Please design the housing of the small solenoid stage that steers a larger valve; 3,000 a year, 207 bar, mineral oil, outdoors. Origin: centre of the underside, x across, y along the spool, solenoid at −y.

- Below: ISO 4401-03 face, port A towards the solenoid. Four M5 × 50 screws enter the main valve by 9 mm. O-rings 9.25 × 1.78, one 3 mm pin.
- Spool: 12 mm, axis 23 up. Galleries T-A-P-B-T at 9 mm pitch; its 6 mm lands centre on ±9, and it moves 1.5 mm each way. Oil must not be trapped at its ends.
- Solenoid tube and end plug: M20 × 1, noses 10.5 mm long, seated at y = ±38 over O-rings 18 × 2.
- Conduit box, on top at 50: M5 screws at (14, 5.5) and (−14, −5.5), 3.35 mm pegs 2.5 long at (±9.5, −31), M4 earth post at (0, 28.5).

The faces for main valve, box, tube and plug set a block 76 mm long and 50 high; I make it 47 wide. Inside, two tank galleries have to reach one T port. A 6.5 mm cored bridge over the bore joins them, and a 6 mm leg leads down to the port. Cores make those bends and drills can't, so the body is sand cast in GJL-300, then machined, honed and phosphated.

Gallery P is cored too, while A and B are cut from the solid. All metering edges are machined 5.4 mm wide. The 6 mm lands overlap them by 0.3 mm on each side in the middle, and open 1.2 mm at either end of the stroke.

A 2 mm drilling vents each end chamber to tank. Without it, oil leaking past the spool would collect there and block its movement.

The screw heads sit in counterbores 9 mm deep. That leaves a grip of 41 mm, so a 50 mm screw enters the main valve by the 9 mm asked.

CAD program (build123d, mm):

```python
"""Pilot body."""

from collections import namedtuple
from functools import cache
from math import radians, tan
from build123d import *

Thread = namedtuple("Thread", "d pitch drill")
Seal = namedtuple("Seal", "bore cord seat depth")  # an O-ring and its recess
M4 = Thread(4, 0.7, 3.3)
M5 = Thread(5, 0.8, 4.2)
M20 = Thread(20, 1, 19)
EDGE_BREAK = 0.4
LEAD_IN = 0.4
LEAD_ANGLE = 30
PILOT_BOLTS = [(-15.5, -21.5), (-16.25, 19), (16.25, 19), (15.5, -21.5)]
PILOT_PORTS = {"T": (-10.4, 0), "A": (0, -8.8), "P": (10.4, 0), "B": (0, 8.7)}
PILOT_PIN = (16.25, 11.5)
PILOT_PIN_D = 3
PILOT_PIN_IN = 5
PILOT_BOLT_D = 5.5
PILOT_BOLT_HEAD = 9.5
PILOT_SEAL = Seal(9.25, 1.78, 12.7, 1.4)
NEAR = Rot(90, 0, 0)
FAR = Rot(-90, 0, 0)
UNDER = Rot(180, 0, 0)
PILOT_W, PILOT_L, PILOT_H, PILOT_Z = 47, 76, 50, 23
PILOT_BORE = 12
PILOT_BORE_Y = 24
PILOT_STROKE = 3
PILOT_PITCH = 9
PILOT_GALLERIES, PILOT_EDGE_D, PILOT_EDGE_W = [k * PILOT_PITCH for k in range(-2, 3)], 15, 5.4  # T, A, P, B, T as machined
TANK_CORE_Y, TANK_CORE_D, TANK_CORE_W, SUPPLY_CORE_W, PILOT_BRIDGE_R, VENT_R = 19, 18, 4, 3, 14.5, 8.2
PILOT_DRILLINGS, TANK_LEG_D, PILOT_GRIP = {"T": (7.5, 4), "A": (5.5, 16), "P": (5.5, 24), "B": (5.5, 16)}, 6, 41  # diameter, depth
PILOT_SPOOL_Y = 26
NOSE_L, TUBE_SEAL = PILOT_L / 2 - PILOT_SPOOL_Y - PILOT_STROKE / 2, Seal(18, 2, 21.2, 2.8)
BOX_SCREWS = [(14, 5.5), (-14, -5.5)]
EARTH = (0, 28.5)
BOX_SCREW_IN = 9
EARTH_IN = 8.5
END_FEET = [(i * 9.5, j * 31) for j in (-1, 1) for i in (-1, 1)]
PEGS = END_FEET[:2]
PEG_HOLE = 3.5
PEG_L = 2.5
UP, DOWN = (Align.CENTER, Align.CENTER, Align.MIN), (Align.CENTER, Align.CENTER, Align.MAX)
CUT = Mode.SUBTRACT


def turned(profile):
    """A solid of revolution about Z through (diameter, z) points."""
    with BuildPart() as part:
        with BuildSketch(Plane.XZ):
            Polygon(*[(d / 2, z) for d, z in profile], align=None)
        revolve(axis=Axis.Z)
    return part.part


def shaft(profile):
    return turned([(0, profile[0][1]), *profile, (0, profile[-1][1])])


def rod(d, points, radius):
    """A round section bent through the points."""
    with BuildPart() as part:
        with BuildLine() as path:
            FilletPolyline(*points, radius=radius)
        with BuildSketch(Plane(points[0], z_dir=Vector(points[1]) - Vector(points[0]))):
            Circle(d / 2)
        sweep(path=path.wire())
    return part.part


def at(places, z):
    return Locations(*[(x, y, z) for x, y in places])


def sink(d, depth):
    Cylinder(d / 2, depth, align=DOWN, mode=CUT)


def drill(d, depth):
    add(turned([(0, 0), (d, 0), (d, -depth), (0, -depth - d / 2 * tan(radians(20)))]), mode=CUT)


def tap(thread, depth):
    drill(thread.drill, depth + 4 * thread.pitch)
    sink(thread.d, depth)


def both_ends(half):
    return [(d, -z) for d, z in reversed(half)] + half


def spool_bore(d, end):
    length = LEAD_IN / tan(radians(LEAD_ANGLE))
    add(shaft(both_ends([(d, end - length), (d + 4 * LEAD_IN, end + length)])), mode=CUT)


def lead_in(seal):
    """The mouth of a seat is just wider than its O-ring."""
    return seal.bore + 2 * seal.cord + 0.2


def seal_seat(seal):
    CounterSinkHole(seal.seat / 2, lead_in(seal) / 2, seal.depth, 2 * LEAD_ANGLE)


@cache
def pilot_core():
    """Galleries P and T and the tank bridge, with the prints; A and B are cut from the solid"""
    root, top = PILOT_Z + TANK_CORE_D / 2 - 1, PILOT_Z + PILOT_BRIDGE_R
    with BuildPart() as core:
        with Locations(Pos(0, 0, PILOT_Z) * FAR):
            add(shaft(both_ends([(PILOT_BORE - 3, PILOT_BORE_Y + 1.5), (M20.drill - 3, PILOT_BORE_Y + 2), (M20.drill - 3, PILOT_L / 2 + 16)])))
            with Locations((0, 0, -TANK_CORE_Y), (0, 0, TANK_CORE_Y)):
                Cylinder(TANK_CORE_D / 2, TANK_CORE_W)
        with BuildSketch(Plane.XZ):  # reaches out to port P
            SlotArc(Edge.make_line((0, PILOT_Z), (PILOT_PORTS["P"][0] - 2, PILOT_Z)), PILOT_BORE - 2)
        extrude(amount=SUPPLY_CORE_W / 2, both=True)
        add(rod(6.5, [(0, -TANK_CORE_Y, root), (0, -TANK_CORE_Y, top), (0, TANK_CORE_Y, top), (0, TANK_CORE_Y, root)], 5))
    return core.part


def tank_leg_core():
    """A second, flat core from the bridge to port T: glued into the first, and printed through the base"""
    x, top = PILOT_PORTS["T"][0], PILOT_Z + PILOT_BRIDGE_R
    return rod(TANK_LEG_D, [(0, 0, top), (-PILOT_BRIDGE_R, 0, top), (-PILOT_BRIDGE_R, 0, 15), (x, 0, 7), (x, 0, -14)], 14)


with BuildPart() as body:
    Box(PILOT_W, PILOT_L, PILOT_H, align=UP)
    chamfer(body.edges(), EDGE_BREAK)
    add([pilot_core(), tank_leg_core()], mode=CUT)
    with Locations(Pos(0, 0, PILOT_Z) * FAR):  # honed bore and metering edges
        spool_bore(PILOT_BORE, PILOT_BORE_Y)
        with Locations(*[(0, 0, y) for y in PILOT_GALLERIES]):
            Cylinder(PILOT_EDGE_D / 2, PILOT_EDGE_W, mode=CUT)
    for end in (NEAR, FAR):
        face = Pos(0, 0, PILOT_Z) * end * Pos(0, 0, PILOT_L / 2)
        with Locations(face):
            seal_seat(TUBE_SEAL)
            sink(M20.d, NOSE_L + 1.5)
            sink(M20.drill, PILOT_L / 2 - PILOT_BORE_Y)
        with Locations(Pos(0, 0, VENT_R) * face):  # vents the end chamber to tank
            drill(2, PILOT_L / 2 - 2 * PILOT_PITCH)
    with at(PILOT_PORTS.values(), 0), Locations(UNDER):
        sink(PILOT_SEAL.seat, PILOT_SEAL.depth)
    for name, (d, depth) in PILOT_DRILLINGS.items():
        with at([PILOT_PORTS[name]], 0), Locations(UNDER):
            drill(d, depth)
    with at([PILOT_PIN], 0), Locations(UNDER):
        drill(PILOT_PIN_D, PILOT_PIN_IN)
    with at(PILOT_BOLTS, PILOT_H):
        CounterBoreHole(PILOT_BOLT_D / 2, PILOT_BOLT_HEAD / 2, PILOT_H - PILOT_GRIP)
    with at(BOX_SCREWS, PILOT_H):
        tap(M5, BOX_SCREW_IN)
    with at(PEGS, PILOT_H):
        drill(PEG_HOLE, PEG_L + 0.5)
    with at([EARTH], PILOT_H):
        tap(M4, EARTH_IN)

result = body.part
```
